- Keeps spray out of a drone's power box where the two battery leads enter.
- Datum: centre of the opening, at the wall's inner face.
- Box: nylon wall 2.5 mm thick, with an opening 36 × 18 mm, corners 6.
- Leads: two, round, 12 mm across their jackets, 18 mm apart on the long axis. They pass straight through.
- Outside, a cable duct ends 4.5 mm from the datum face.
- The leads are pushed through during assembly and shake a little in flight.
- Box and leads get warm; rain and detergent spray outside.
- One per drone, 120 a year.

The seal must grip two leads, fill the opening and give a little when they shake, so it is solid EPDM rubber, which stands weather and detergent. At 120 a year a laser cuts it from sheet without a mould.

Its outline is that of the opening, 36 × 18 mm with 6 mm corners, and it is glued in there. The holes are 11.6 mm, so each lead is gripped by 0.4 mm on its diameter. That closes the gap, yet a 12 mm lead still pushes through.

The sheet is 4 mm thick. It fills the 2.5 mm wall and stands 1.5 mm proud outside, which gives the leads a longer grip and leaves 0.5 mm to the duct. Between the holes 6.4 mm of rubber remains, and 3.2 mm round the outside.

CAD program (build123d, mm):

```python
"""Lead seal."""

from build123d import *

SIDES = (-1, 1)
TERMINAL_GAP = 18
MAIN_LEAD_D = 12


def prism(corners, low, high, plane=Plane.XY, mode=Mode.ADD):
    """Extrudes an outline of corners (x, y), or (x, y, radius) where rounded."""
    with BuildSketch(plane.offset(low), mode=Mode.PRIVATE) as outline:
        Polygon(*[c[:2] for c in corners], align=None)
        for x, y, radius in (c for c in corners if len(c) > 2 and c[2]):
            fillet(outline.vertices().sort_by_distance((x, y, 0))[0], radius)
    extrude(outline.sketch, high - low, dir=plane.z_dir, mode=mode)


def slab(x0, x1, y0, y1, low, high, radius=0, plane=Plane.XY, mode=Mode.ADD):
    prism([(x0, y0, radius), (x1, y0, radius), (x1, y1, radius), (x0, y1, radius)], low, high, plane, mode)


def oblong(size, low, high, grow=0, mode=Mode.ADD):
    a, b, radius = (v + grow for v in size)
    slab(-a, a, -b, b, low, high, radius, mode=mode)


def bosses(centres, d, low, high, plane=Plane.XY, mode=Mode.ADD):
    with BuildSketch(plane.offset(low), mode=Mode.PRIVATE) as outline:
        with Locations(*[tuple(c)[:2] for c in centres]):
            Circle(d / 2)
    extrude(outline.sketch, high - low, dir=plane.z_dir, mode=mode)


def holes(centres, d, low, high, plane=Plane.XY):
    bosses(centres, d, low, high, plane, Mode.SUBTRACT)


def pair(centre, gap):
    return [(centre[0] + side * gap / 2, centre[1]) for side in SIDES]


LEAD_SEAL = (TERMINAL_GAP / 2 + 9, 9, 6)
PORT_SEAL_T = 4

with BuildPart() as seal:
    oblong(LEAD_SEAL, 0, PORT_SEAL_T)
    holes(pair((0, 0), TERMINAL_GAP), MAIN_LEAD_D - 0.4, 0, PORT_SEAL_T)

result = seal.part
```
